Cables come up through a robot's shoulder joint and have to turn into the arm without being bent tightly, because they also twist there with every swing. This part holds the clamp where the free length ends. x is from the shoulder axis along the arm, z from the arm's floor.
- The lines leave a fixed tube on the axis whose end is at z −1.5; they are gripped below, at z −150.
- Thickest line 9 mm, about 2 mm ahead of the axis; moving bends no tighter than R90; twist of ±90° at no more than 360° a metre.
- Clamp: 56 × 12 mm and 12 high, two M4 screws 44 mm apart.
- Floor threads M4 at x 84, y ±22. A cross-rib ends at x 68.
- The roof's underside is at z 102 above x 92 and rises forward.
- Only cable forces; 100 a year.

The bend sets the height. With the clamp's seat at z 84, the 9 mm line runs at 88.5, and an R90 bend begins at −1.5, just where the tube ends. A lower stand would force a tighter bend. The free length is then about 150 mm straight and 141 in the bend, so 90° of swing comes to 310° a metre.

The bend ends at x 92, so the upright stands from 92 to 104. The 12 mm clamp on top stays under the roof. Two legs, 12 mm wide, carry a bar between them, and each has a 6 mm foot that reaches back to its floor screw.

Loads are small and the shape is tall and open, so it is printed in PA12; 100 a year wouldn't repay a mould. The clamp's screws go into brass inserts in the legs' tops, as they are undone whenever the harness comes out.

The model, in CadQuery:

```python
"""Clamp stand. Holds the arm's first clamp so high that the harness comes to it from axis 1 in one wide bend; drawn in the arm's frame"""

import cadquery as cq

CLEAR = {3: 3.4, 4: 4.5, 5: 5.5, 6: 6.6, 8: 9}
CLAMP_X = (98, 497)
STAND_SCREW_X = 84
CLAMP_SCREW_Y = 22
CLAMP_L = 56
CLAMP_T = 12
STAND_H, STAND_LEG_W, STAND_BAR_H, STAND_FOOT_T = 84, 12, 10, 6

INSERT_D, INSERT_L = 5, 6
STAND_PLACES = [(STAND_SCREW_X, s * CLAMP_SCREW_Y) for s in (-1, 1)]
STAND_INSERTS = [(CLAMP_X[0], y) for _, y in STAND_PLACES]

x, toe = CLAMP_X[0], STAND_SCREW_X - STAND_LEG_W / 2
front, back = x + CLAMP_T / 2, x - CLAMP_T / 2

stand = (
    cq.Workplane("XZ")
    .polyline([(toe, 0), (front, 0), (front, STAND_H), (back, STAND_H), (back, STAND_FOOT_T), (toe, STAND_FOOT_T)])
    .close()
    .extrude(CLAMP_L / 2, both=True)
    .edges(cq.selectors.NearestToPointSelector((back, 0, STAND_FOOT_T)))
    .fillet(3)
    .edges(cq.selectors.NearestToPointSelector((toe, 0, STAND_FOOT_T)))
    .fillet(1.5)
)

window = (
    cq.Workplane("YZ")
    .rect(CLAMP_L - 2 * STAND_LEG_W, 2 * (STAND_H - STAND_BAR_H))
    .extrude(front)
    .edges("|X")
    .fillet(10)
)
stand = stand.cut(window)

screw_holes = (
    cq.Workplane("XY")
    .pushPoints(STAND_PLACES)
    .circle(CLEAR[4] / 2)
    .extrude(STAND_FOOT_T)
)
insert_holes = (
    cq.Workplane("XY", origin=(0, 0, STAND_H))
    .pushPoints(STAND_INSERTS)
    .circle(INSERT_D / 2)
    .extrude(-(INSERT_L + 2))
)

result = stand.cut(screw_holes).cut(insert_holes)
```
